Dust and rain must stay out of a rover's electronics box, whose flat lid is 702 × 1,044 mm. From the box's centre, the rim below the lid is 20 mm wide along the sides, out to x ±352, and 52 mm wide at the ends, out to y ±522. The lid is held 4 mm above the rim by 28 standoffs of 7.1 mm diameter: eight a side at x ±341, from y −420 to 420 in steps of 120, and six an end at y ±508, from x −300 to 300 in steps of 120. Four 8.7 mm posts pass through lid and rim at x ±318, y ±484. The seal between them is opened for repairs inside the box. Two are needed a year.

A seal for a hand-screwed lid has to close with little force, so I choose closed-cell foam. It is 6 mm thick and the standoffs stop it at 4 mm, two thirds of its height, however hard the screws are turned.

The frame is cut flat in one piece, without a die. It is 19 mm wide along the sides and 20 mm at the ends. The four posts stand inboard of that band, where water could run down them through the lid. A 38 mm square patch in each corner therefore carries the foam right round the post.

Every hole is 0.3 mm smaller than what passes through it: 6.8 mm for the standoffs and 8.4 mm for the posts. The foam grips them, and they place the frame on the rim, where it is glued.

CAD program (build123d, mm):

```python
"""Deck gasket."""

from build123d import *

CORNERS = {"front left": (1, -1), "front right": (-1, -1), "rear right": (-1, 1), "rear left": (1, 1)}
RAIL_X = 365
RAIL_W = 26
BODY_Y = 522
INNER_X = RAIL_X - RAIL_W / 2
GASKET_T = 6
GASKET_GRIP = 0.3
HANDLE_X, HANDLE_Y = 318, 484
HANDLE_POST_D = 8.7
WALL_FOOT_W = 24
LEDGE_W = 20
DECK_SCREW_INSET = 11
DECK_SCREW_Y = range(-420, 421, 120)
CROSS_RIVET_X = range(-300, 301, 120)
RIVET_INSET = 14
STANDOFF_D = {3: 4.2, 4: 7.1}


def discs(points, d, plane=Plane.XY):
    return [plane * Pos(*p) * Face(Wire.make_circle(d / 2)) for p in points]


FLOOR_WALL = [(x, i * (BODY_Y - RIVET_INSET)) for i in (-1, 1) for x in CROSS_RIVET_X]
LEDGE_SCREWS = [(i * (INNER_X - DECK_SCREW_INSET), y) for i in (1, -1) for y in DECK_SCREW_Y]
DECK_SCREWS = LEDGE_SCREWS + FLOOR_WALL
HANDLES = [(i * HANDLE_X, j * HANDLE_Y) for i, j in CORNERS.values()]

# A frame of closed-cell foam on walls and ledges, tight round each standoff and post
with BuildPart() as gasket:
    with BuildSketch():
        RectangleRounded(2 * INNER_X - 2, 2 * BODY_Y - 8, 3)
        RectangleRounded(2 * (INNER_X - LEDGE_W), 2 * (BODY_Y - WALL_FOOT_W), 3, mode=Mode.SUBTRACT)
        with Locations(*[(i * (HANDLE_X + 5), j * (HANDLE_Y + 5)) for i, j in CORNERS.values()]):
            Rectangle(38, 38)
    extrude(amount=GASKET_T)
    extrude(discs(DECK_SCREWS, STANDOFF_D[4] - GASKET_GRIP) + discs(HANDLES, HANDLE_POST_D - GASKET_GRIP), GASKET_T, mode=Mode.SUBTRACT)

result = gasket.part
```
